Where a module's plastic case is screwed to a heat sink, something must take the screw's force past the plastic and hold the case to its baseplate before fitting. Datum: hole axis, z = 0 on the baseplate's top face, mm.

- Baseplate: copper, 3 thick, yield 250 MPa. Its hole is 7.6, with a 90° countersink opening to 9.6 on the underside, which lies on the sink.
- M5 screw with a 10 mm washer, in a 6.3 bore; 5,000 N clamp.
- The plastic foot round the part ends at z = 4 and must stay unloaded.
- The case can be lifted with 100 N or pushed down with 200 N.
- 85 °C, dry cabinet.
- 400,000 a year.

The clamp force calls for steel, and 400,000 round pieces a year for cold heading. The part is a hollow rivet.

Its body is 10.5 mm across and 4.5 mm high, so the washer meets steel 0.5 mm above the plastic. The shoulder presses on 41 mm² of copper: 5,000 / 41 = 121 MPa, about half its yield.

A neck is rolled in, 8.7 mm across and 2.1 mm high. Plastic moulded into it has 27 mm² to bear on in either direction, which is 7.4 MPa at 200 N. The neck is also the weakest section under the clamp force: 5,000 / 28.3 mm² = 177 MPa.

Below, a spigot 7.3 mm across with a 0.5 mm wall enters the hole. It is thin so that it can be flared into the countersink after fitting. At 9.2 mm across it ends 2.8 mm down, 0.2 mm short of the sink. Nickel plating protects the steel.

The part in CadQuery (millimetres):

```python
"""Bush. A hollow rivet, flared into the baseplate's countersink. Its shoulder, at z = 0, bears the mounting screw's force."""

import cadquery as cq

MOUNT_D = 6.3
BASE_T = 3
BUSH_D, BUSH_H, MOUTH_CUT, BUSH_EDGE = 10.5, 4.5, 0.5, 0.2
NECK_D, COLLAR_T, SEAT_D, SPIGOT_D, SPIGOT_L, SINK_DEPTH = 8.7, 1.2, 7.6, 7.3, 2.8, 1

bore, spigot = MOUNT_D / 2, SPIGOT_D / 2
knee = SINK_DEPTH - BASE_T + (SEAT_D - SPIGOT_D) / 2
flare = SPIGOT_L + knee
bush = (
    cq.Workplane("XZ")
    .polyline([
        (bore, knee), (bore + flare, -SPIGOT_L), (spigot + flare, -SPIGOT_L), (spigot, knee), (spigot, 0),
        (BUSH_D / 2, 0), (BUSH_D / 2, COLLAR_T), (NECK_D / 2, COLLAR_T),
        (NECK_D / 2, BUSH_H - COLLAR_T), (BUSH_D / 2, BUSH_H - COLLAR_T), (BUSH_D / 2, BUSH_H), (bore, BUSH_H),
    ])
    .close()
    .revolve(360, (0, 0), (0, 1))
    .faces(">Z").edges(cq.selectors.RadiusNthSelector(0)).chamfer(MOUTH_CUT)
    .faces(">Z").edges(cq.selectors.RadiusNthSelector(-1)).fillet(BUSH_EDGE)
)

result = bush
```
